Design the removable cover over an airboat's battery and radio; it also carries the seats. Datum: centre of its footprint on the cockpit floor, x port, y aft, mm.

It drops over an upright coaming, 70.2 × 108.2 over its foot's fillet and 18 high. A separate gasket frame is bonded inside it, with its sealing face at z 20. Two M3 × 25 thumb screws at (0, ±49) pass through cover and frame into inserts at z 18. The battery's top is at z 31.5.

In the aft wall it must clear a 16 mm grommet at (x 18, z 9) and a 13 mm bellows flange at (−19, 8.5).

On top: front seat, four 3.2 mm holes on 22 × 16, centre y −29.5; rear seat frame, four 3 mm legs on 22 × 16, centre y 25.5; controls, two 2 mm pegs at (22, −39) and (22, −19).

Spray and capsizing; 3,000 yearly.

The cover is an ABS injection moulding with an even 1.5 mm wall and 1° of draft. At 73.5 × 111.5 mm outside it clears the fillet at the coaming's foot by 0.15 mm all round. Its roof at z 36 leaves 3 mm above the battery, but only 1.2 mm at the pack's starboard edge, which is rounded by 2.5 mm: there the boss of a spare screw hole reaches down to z 32.3, and 0.9 mm in over the pack.

The skirt lands on the floor, which stops the thumb screws from crushing the gasket. Two arches in the aft wall clear the grommet and the bellows; the higher one ends 2.5 mm below the sealing face, so the frame is backed all round.

The roof must not leak. Only the two thumb screws pass through it, inside tubes that run down into the gasket frame. The holes for the rear frame and the controls are blind, with 1.2 mm of plastic round them, and the front seat sits on four solid pegs. Ribs tie the tubes to the end walls. Two fins, 14 mm high, stand beside the rear seat.

The model, in FreeCAD:

```python
"""Console. A shell of one even wall. Its skirt stops on the cockpit floor when the gasket has its squeeze.

The solid stands on the brief's datum. Most places among the constants are the boat's: there the cockpit floor is at z = 24, and the footprint's centre at y = -204. POST_Y and FIN_FORE count from that centre."""

import math
import FreeCAD as App
import Part
from FreeCAD import Vector

WALL = 1.5
DRAFT = 1
RIB = 1
INSIDE_R = 0.8  # where the fins meet the roof
FLOOR = 24
M3_CLEAR = 3.4
WELL_Y = -204
COAMING = 42
POST_Y = 49
PLATE_Z = 21
PLATE_T = 1.5
PLATE_TOP = PLATE_Z + PLATE_T
GROMMET_X = 18
GROMMET_Z = 33
GROMMET_D = 16
BELLOWS_D = 13
BELLOWS_INBOARD = 2  # its hole lies in the middle of the pushrod's swing
GASKET_T = 3
GASKET_SQUEEZE = 1
GASKET_SEAT = COAMING + GASKET_T - GASKET_SQUEEZE
FRAME_H = 5
FRAME_WALL = 1.2
TUBE_D = 6
CONSOLE_W, CONSOLE_L, CONSOLE_TOP, CONSOLE_R = 73.5, 111.5, 60, 2.5
FIN_H, FIN_FORE, FIN_RAKE, FIN_R, FIN_ROOT_T, FIN_TIP_T = 14, -5, 16, 3, 1.7, 1.3
ARCH_PLAY, ARCH_LEAN = 0.5, 4
SIDE_HOLE_X = 29.5
SIDE_HOLE_DEEP = 2.5
FRONT_SEAT_Y = -233.5
REAR_SEAT_Y = -178.5
FEET_X, FEET_Y, FOOT_D = 22, 16, 5.4
PEG_L = 2.4
PEG_HOLE = 3.2
TRESTLE_IN = 5
GATE_RELIEF = 0.6
LEG_D = 3
LEVERS_X = 22
LEVERS_Y = -233
LEVERS_PEGS = 20
LEVER_HOLE = 2.2
SERVO_X = -8
SERVO_Y = -172
HORN_R, HORN_T, HORN_TOP = 13, 1.5, 15
BALL_STAND = 3.5
HORN_BALL = (SERVO_X - HORN_R, SERVO_Y, PLATE_TOP + HORN_TOP - HORN_T - BALL_STAND)
SIDES = (-1, 1)
FAR = 130


def slope(angle):
    return math.tan(math.radians(angle))


def boss(x, y, root, tip, d, draft=DRAFT):
    """An upright boss, d across at its tip and wider at its root by the draft."""
    length = root - tip
    return Part.makeCone(d / 2 + length * slope(draft), d / 2, length, Vector(x, y, root), Vector(0, 0, -1))


def rounded_outline(corners):
    """A face through corners (point, radius); a corner with no radius stays sharp."""
    bends = []
    for i, (point, *radius) in enumerate(corners):
        if not radius:
            bends.append((point,))
            continue
        r = radius[0]
        back = (corners[i - 1][0] - point).normalize()
        ahead = (corners[(i + 1) % len(corners)][0] - point).normalize()
        half_angle = back.getAngle(ahead) / 2
        reach = r / math.tan(half_angle)
        middle = (back + ahead).normalize() * (r / math.sin(half_angle) - r)
        bends.append((point + back * reach, point + middle, point + ahead * reach))
    edges = []
    for i, bend in enumerate(bends):
        edges.append(Part.LineSegment(bends[i - 1][-1], bend[0]).toShape())
        if len(bend) == 3:
            edges.append(Part.Arc(*bend).toShape())
    return Part.Face(Part.Wire(edges))


def across(corners, half=FAR):
    """A side profile (y, z, radius) drawn right across the boat."""
    outline = rounded_outline([(Vector(-half, y, z), *radius) for y, z, *radius in corners])
    return outline.extrude(Vector(2 * half, 0, 0))


def along(corners, aft, fore):
    """A cross section (x, z, radius) drawn forward from aft to fore."""
    outline = rounded_outline([(Vector(x, aft, z), *radius) for x, z, *radius in corners])
    return outline.extrude(Vector(0, fore - aft, 0))


POSTS = [(0, WELL_Y + end * POST_Y) for end in SIDES]
GROMMET_PORT, BELLOWS_PORT = (GROMMET_X, GROMMET_Z), (HORN_BALL[0] + BELLOWS_INBOARD, HORN_BALL[2])
SEAT_FEET = [(side * FEET_X / 2, end * FEET_Y / 2) for side in SIDES for end in SIDES]


def console_body(inset):
    """The console as a solid, from its lower edge at z = 0, inset from its show face."""
    tall = CONSOLE_TOP - FLOOR - inset
    r = CONSOLE_R + 0.7 - inset
    top_r = r - tall * slope(DRAFT)
    # The corners are upright quarter cones about (+-x, +-y)
    x, y = CONSOLE_W / 2 - inset - r, CONSOLE_L / 2 - inset - r
    parts = [across([(-y - r, 0), (y + r, 0), (y + top_r, tall), (-y - top_r, tall)], x)]
    for cx, cy, turn in ((x, y, 0), (-x, y, 90), (-x, -y, 180), (x, -y, 270)):
        centre = Vector(cx, cy, 0)
        corner = Part.makeCone(r, top_r, tall, centre, Vector(0, 0, 1), 90)
        corner.rotate(centre, Vector(0, 0, 1), turn)
        parts.append(corner)
    body = along([(-x - r, 0), (x + r, 0), (x + top_r, tall), (-x - top_r, tall)], y, -y)
    body = body.multiFuse(parts).removeSplitter().Solids[0]
    top_edges = [e for e in body.Edges if e.CenterOfMass.z > tall - 0.01]
    return body.makeFillet(max(CONSOLE_R - 0.5 - inset, 0.6), top_edges)


def console_arches():
    """Openings in the console's aft wall, over the grommet and the bellows; both end below the gasket."""
    arches = []
    for (x, z), d in ((GROMMET_PORT, GROMMET_D), (BELLOWS_PORT, BELLOWS_D)):
        top, high = d / 2 + ARCH_PLAY, z + d / 2 + ARCH_PLAY - FLOOR
        foot = top + high * slope(ARCH_LEAN)
        arches.append(along([(x - foot, -1), (x + foot, -1), (x + top, high, d / 2), (x - top, high, d / 2)], CONSOLE_L, CONSOLE_L / 2 - 4))
    return arches


def rib_outline(y, z, grow):
    """A rib's outline about (0, y) at height z, grown on all sides."""
    half_w, half_l = RIB / 2 + grow, CONSOLE_L / 2 - POST_Y + grow
    return Part.makePolygon([
        Vector(-half_w, y - half_l, z),
        Vector(half_w, y - half_l, z),
        Vector(half_w, y + half_l, z),
        Vector(-half_w, y + half_l, z),
        Vector(-half_w, y - half_l, z),
    ])


CONSOLE_POSTS = [(x, y - WELL_Y) for x, y in POSTS]

high, seat, aft = CONSOLE_TOP - FLOOR, GASKET_SEAT - FLOOR, CONSOLE_L / 2 - CONSOLE_R - 1
outer = lambda z: CONSOLE_W / 2 - z * slope(DRAFT)
console = console_body(0)
for side in SIDES:  # fins beside the rear seat
    root, tip = high - 2 * WALL, high + FIN_H
    foot = outer(high) - FIN_ROOT_T
    section = [(outer(root), root), (outer(tip), tip), (outer(tip) - FIN_TIP_T, tip), (foot, high, INSIDE_R), (foot - WALL, high), (foot - WALL, root)]
    fin = along([(side * x, *rest) for x, *rest in section], CONSOLE_L, -CONSOLE_L)
    fin = fin.common(across([(aft, root), (aft - (tip - root) * slope(2 * DRAFT), tip, FIN_R), (FIN_FORE + FIN_H * slope(FIN_RAKE), tip, FIN_R), (FIN_FORE - 2 * WALL * slope(FIN_RAKE), root)]))
    console = console.fuse(fin).removeSplitter()
console = console.cut(console_body(WALL))
for arch in console_arches():
    console = console.cut(arch)

# Ribs tie the screw tubes to the end walls
rib_root = seat + FRAME_H
rib_limit = console_body(WALL / 2)
for end in SIDES:
    y = end * CONSOLE_L / 2
    rib = Part.makeLoft([rib_outline(y, rib_root, 0), rib_outline(y, high, (high - rib_root) * slope(DRAFT / 2))], True, True)
    console = console.fuse(rib.common(rib_limit)).removeSplitter()
for x, y in CONSOLE_POSTS:  # tubes that carry the thumb screws down into the gasket frame
    console = console.fuse(boss(x, y, high - WALL / 2, seat + WALL, TUBE_D, DRAFT / 2)).removeSplitter()
    console = console.cut(boss(x, y, high, seat + WALL, M3_CLEAR, DRAFT / 2))
for x, y in SEAT_FEET:
    peg = Part.makeCylinder(LEG_D / 2, PEG_L - 0.3, Vector(x, FRONT_SEAT_Y - WELL_Y + y, high))
    console = console.fuse(peg)

# All other holes are blind, so that the roof is tight
blind = [(x, REAR_SEAT_Y - WELL_Y + y, PEG_HOLE, TRESTLE_IN + GATE_RELIEF + 0.3) for x, y in SEAT_FEET]  # with room for the trestles' gates
blind += [(0, FRONT_SEAT_Y - WELL_Y, FOOT_D, GATE_RELIEF)]  # room for the seat's gate
blind += [(LEVERS_X, LEVERS_Y - WELL_Y + end * LEVERS_PEGS / 2, LEVER_HOLE, PEG_L + 0.3) for end in SIDES]
blind += [(side * SIDE_HOLE_X, 0, M3_CLEAR, SIDE_HOLE_DEEP) for side in SIDES]  # two spare screw holes
for x, y, d, deep in blind:
    console = console.fuse(boss(x, y, high - WALL / 2, high - deep - FRAME_WALL, d + 2 * FRAME_WALL))
    console = console.cut(boss(x, y, high, high - deep, d, DRAFT / 2))

result = console.removeSplitter()
Part.show(result)
```
